- Job: anchor for a sliding motor bracket in a tracked robot. The bracket's foot is clamped between this part and the hull floor, and can shift to set a drive chain.
- Datum: middle of the screw row, on top of the foot.
- Four M6 × 20 countersunk screws come up through the 4.76 mm floor and the 6 mm slotted foot, at -24, -8, 8 and 24 mm.
- The part lies in a window of the bracket, 68 mm long, 10 mm high and 16 mm deep. The bracket must be able to move 6 mm along the row.
- An M5 jack screw in the bracket pushes on the part's end, 4 mm above the foot, through a flat tip of 3.5 mm.
- Load: chain pull of 2.2 kN along the row, at worst all on the jack screw.
- Dry, inside a sealed hull. 200 a year.

Four screws and one jack screw settle this part. It is a plain bar of 58 × 16 × 8 mm, sawn from bright flat S235 and tapped right through in a jig.

The length leaves 10 mm in the 68 mm window: 6 mm for the bracket's travel and about 2 mm at each end for the window's rounded corners. Eight millimetres of height give the M6 threads 1.3 diameters of engagement in steel. The screws' tips stand out 20 - 4.76 - 6 - 8 = 1.2 mm, inside the 2 mm left above.

The jack screw meets the end face at mid-height. If it takes the whole chain pull, its tip presses with 2,200 / 9.6 = 229 MPa, just under the steel's yield of 235. One bar instead of four loose nuts cannot turn while the screws are tightened from below.

CAD program (CadQuery, mm):

```python
"""Nut bar."""

import cadquery as cq

SLIDE_T = 16
SLIDE_SCREWS = (-24, -8, 8, 24)
NUT_BAR = (58, 8)

result = (
    cq.Workplane("XY")
    .box(NUT_BAR[0], SLIDE_T, NUT_BAR[1], centered=(True, True, False))
    .pushPoints([(x, 0) for x in SLIDE_SCREWS])
    .circle(6 / 2)
    .cutThruAll()
)
```
